Each lift motor of a vertical take-off drone needs a carrier on its boom. Origin on the motor's axis, x along the boom.

Below, two clamps sit on the boom's tube, centred at x = -50 and 50. Each has a flat top 10 mm long and 40 mm wide, with M3 threads 16 mm either side of the middle. Above stands the motor: a base 84 mm across with four M4 threads on a 40 mm circle, at 45 degrees to the boom. Its phase leads come out underneath in a 14 mm circle, 29 mm along and 29 mm to the side, and must go straight down. The rotor's wash should also get down past the motor.

The rotor pulls up with 120 N, and the motor's torque peaks at 4.4 N m. Rain and sun reach the carrier. Mass counts, as there are 240 a year and four on every aircraft.

All the faces that it joins are flat and parallel, so a flat plate does the job. I laser-cut it from 3 mm 7075-T6 and paint it.

The plate is 116 x 42 mm. That leaves 8 mm outside the clamp screws' centres at the ends and 5 mm at the sides, and its long edge at 21 mm stays clear of the leads, which begin at 22 mm. A plate as wide as the motor would block both leads and wash.

Half the pull enters at each pair of motor screws, 14 mm from the axis: 60 N x 36 mm = 2.2 N m. The weakest section lies across the 20 mm centre hole, where 22 mm of width remains. There the stress is 2,150 / 33 mm3 = 65 MPa, far below this alloy's yield.

Clearance holes are 4.5 mm for the M4 screws and 3.4 mm for the M3. The corners are rounded to 6 mm.

CAD program (FreeCAD, mm):

```python
"""Motor plate."""

import math

import FreeCAD as App
import Part
from FreeCAD import Vector

CLAMP_X = 50
CLAMP_SCREW = 16
MOTOR_PLATE = (116, 42)
PLATE_T = 3
PLATE_CORNER = 6
LIFT_CIRCLE = 40


def corners(long, wide):
    return [(i * long / 2, k * wide / 2) for i in (-1, 1) for k in (-1, 1)]


def circle_of(d, start=45, count=4):
    return [(d / 2 * math.cos(a), d / 2 * math.sin(a)) for a in (math.radians(start + 360 * k / count) for k in range(count))]


def make_motor_plate():
    """Carries a lift motor from clamp to clamp. Underside at z = 0."""
    long, wide = MOTOR_PLATE
    plate = Part.makeBox(long, wide, PLATE_T, Vector(-long / 2, -wide / 2, 0))
    upright = [e for e in plate.Edges if e.BoundBox.ZLength > PLATE_T / 2]
    plate = plate.makeFillet(PLATE_CORNER, upright)

    holes = [Part.makeCylinder(2.25, PLATE_T + 2, Vector(x, y, -1)) for x, y in circle_of(LIFT_CIRCLE)]
    holes += [Part.makeCylinder(1.7, PLATE_T + 2, Vector(x, y, -1)) for x, y in corners(2 * CLAMP_X, 2 * CLAMP_SCREW)]
    holes.append(Part.makeCylinder(10, PLATE_T + 2, Vector(0, 0, -1)))
    return plate.cut(holes)


result = make_motor_plate()
Part.show(result)
```
